We need the pipe that brings coolant from a radiator's bottom tank to a belt-driven pump, 150 l/min on the suction side.

Datum is the centre of the lower hose joint, where the tank's neck points horizontally to the rear. The upper joint lies 218 to the rear and 640 up, in the same vertical plane, and the pump's neck there points straight down. Both necks are 60.3 outside. Each joint is a straight rubber hose 110 long, half of it on your pipe.

Keep clear of the fan shroud, whose floor is 93 above the datum and whose rear face is 60 behind it. From 420 up, a fan guard reaches 150 behind the datum. A belt guard stands 57 to one side of the plane.

Engine vibration, weather, half glycol. Yearly need: 150.

Two necks at right angles in one plane need just one bend. I take S235 tube of 60.3 × 3, the size of the necks, so the same hose fits both sides of each joint. In the 54.3 bore the water runs at 0.0025 / 0.00232 = 1.1 m/s, gentle enough for a suction line.

The tube is bent over a mandrel to a radius of 120, about twice its diameter, which keeps the section round. This leaves 96 mm straight at the lower end, where the hose covers 53. The ends stop 2 mm short of the joint centres, so the hoses take up small errors and vibration.

The upright leg passes 38 mm behind the fan guard, and the lower leg 63 under the shroud. There is no weld to leak air into the pump.

The model, in build123d:

```python
"""Aftercooler suction pipe.

X runs to the rear and Z up. The datum, the centre of the lower hose joint, lies at (-1040, -425, 355).
"""

from build123d import *

X = (1, 0, 0)
Z = (0, 0, 1)
O = (0, 0)
CRANK_Z = 640
COOLER_X = (45, 610)
TOP_NECK_Z = 1940
LOW_NECK_Z = 355
NECK_X = -1040
WATER_D = 60.3
AUX_PORT = (-425, 512)
AUX_INLET_X = -822
RETURN_Y, RETURN_Z, THERMOSTAT, THERMOSTAT_TOP, JACKET_NECK_Y = -535, 520, (-510, 205), 765, 410
PUMP_INLET = (-472, 325)


def disc(d, centre=O):
    return Face(Wire.make_circle(d / 2, Plane((*centre, 0))))


def annulus(outside, inside, centre=O):
    return Face(disc(outside, centre).outer_wire(), [disc(inside, centre).outer_wire()])


def lifted(p):
    """An engine point in the product's frame."""
    return p[0], p[1], p[2] + CRANK_Z


HOSE_JOINTS = [((NECK_X, RETURN_Y + 45, TOP_NECK_Z), X), ((NECK_X, THERMOSTAT[1], TOP_NECK_Z), X), ((NECK_X, AUX_PORT[0], LOW_NECK_Z), X), ((NECK_X, JACKET_NECK_Y, LOW_NECK_Z), X),
               (lifted((COOLER_X[1] - 5, RETURN_Y, RETURN_Z)), X), (lifted((*THERMOSTAT, THERMOSTAT_TOP)), Z), (lifted((AUX_INLET_X, AUX_PORT[0], 355)), Z), (lifted((*PUMP_INLET, 0)), Z)]


def beyond(end, corner, by):
    """The point that lies so far past the end of a line from the corner."""
    return Vector(end) + (Vector(end) - Vector(corner)).normalized() * by


def water_pipe(first, corners, last, bend):
    """The sizes of a pipe between two hose joints; it stops 2 short of each."""
    return dict(path=[beyond(HOSE_JOINTS[first][0], corners[0], -2), *corners, beyond(HOSE_JOINTS[last][0], corners[-1], -2)], d=WATER_D, wall=3, bend=bend)


AUX_SUCTION_PIPE = water_pipe(2, [(AUX_INLET_X, AUX_PORT[0], LOW_NECK_Z)], 6, 120)
sizes = AUX_SUCTION_PIPE

with BuildPart() as p:
    with BuildLine(mode=Mode.PRIVATE) as route:
        FilletPolyline(*sizes["path"], radius=sizes["bend"])
    for leg in route.edges():
        section = Plane(leg @ 0, z_dir=leg % 0) * annulus(sizes["d"], sizes["d"] - 2 * sizes["wall"])
        if leg.geom_type == GeomType.LINE:
            extrude(section, leg.length, dir=leg % 0)
        else:
            sweep(section, leg)

result = p.part
```
